Two wheels of a rover share a rocking beam, which swings ±35° between two fixed cheek plates. This part is the pivot between beam and plates.

- The cheeks are 4.76 mm thick, with inner faces 35 mm apart and reamed 15 mm holes.
- The beam has two 15 × 32 × 9 mm bearings, 8 mm apart and centred between the cheeks. Spacers fill the rest of the 35 mm.
- A washer covers each cheek's hole from outside and must draw the cheeks against the spacers. It takes an M8 screw.
- Load: 460 N upward in a 3 g jolt, acting 90 mm outboard of the beam's middle.
- It must come out with hand tools after a season in dust and damp.
- Two are needed a year.

The tilt sets the strength. At 460 N × 90 mm = 41 Nm it puts 41 Nm / 0.017 m = 2.4 kN on each bearing, besides the direct load. The more loaded cheek carries 41 Nm / 0.0398 m + 230 N = 1,260 N. The pin then bends by 1,260 N × 11.4 mm = 14.4 Nm at a bearing. With a 15 mm outside and an 8 mm thread through it, the section modulus is 305 mm³, so the stress is 47 MPa. Stainless 303 carries that easily, turns well and won't rust into the bearings.

The diameter is 14.98 mm, to slide through the cheeks and inner rings by hand. The length is 43.9 mm, which is 0.6 mm less than over the cheeks. The end screws therefore clamp the cheeks and spacers, and not the pin itself.

The M8 thread is cut from both ends, and 0.5 mm chamfers lead the pin in.

The part in FreeCAD (millimetres):

```python
"""Bogie pin."""

import FreeCAD as App
import Part
from FreeCAD import Vector

THICK = 4.76
LEAD_IN = 0.5
LEG_W = 35


def section(*corners):
    """The half section of a round piece, as (radius, height) corners."""
    points = [Vector(r, 0, z) for r, z in corners]
    return Part.Face(Part.makePolygon([*points, points[0]]))


def bush_corners(bore, outside, length, edge=0.3):
    a, b = bore / 2, outside / 2
    return [(a + edge, 0), (b - edge, 0), (b, edge), (b, length - edge), (b - edge, length), (a + edge, length), (a, length - edge), (a, edge)]


def bush_section(*sizes):
    return section(*bush_corners(*sizes))


BOGIE_PIN_L, BOGIE_PIN_D = LEG_W + 2 * THICK - 0.6, 14.98  # short of the cheeks' faces, so that the end screws clamp the stack

pin = bush_section(8, BOGIE_PIN_D, BOGIE_PIN_L, LEAD_IN).revolve(Vector(0, 0, 0), Vector(0, 0, 1), 360)

result = pin
Part.show(result)
```
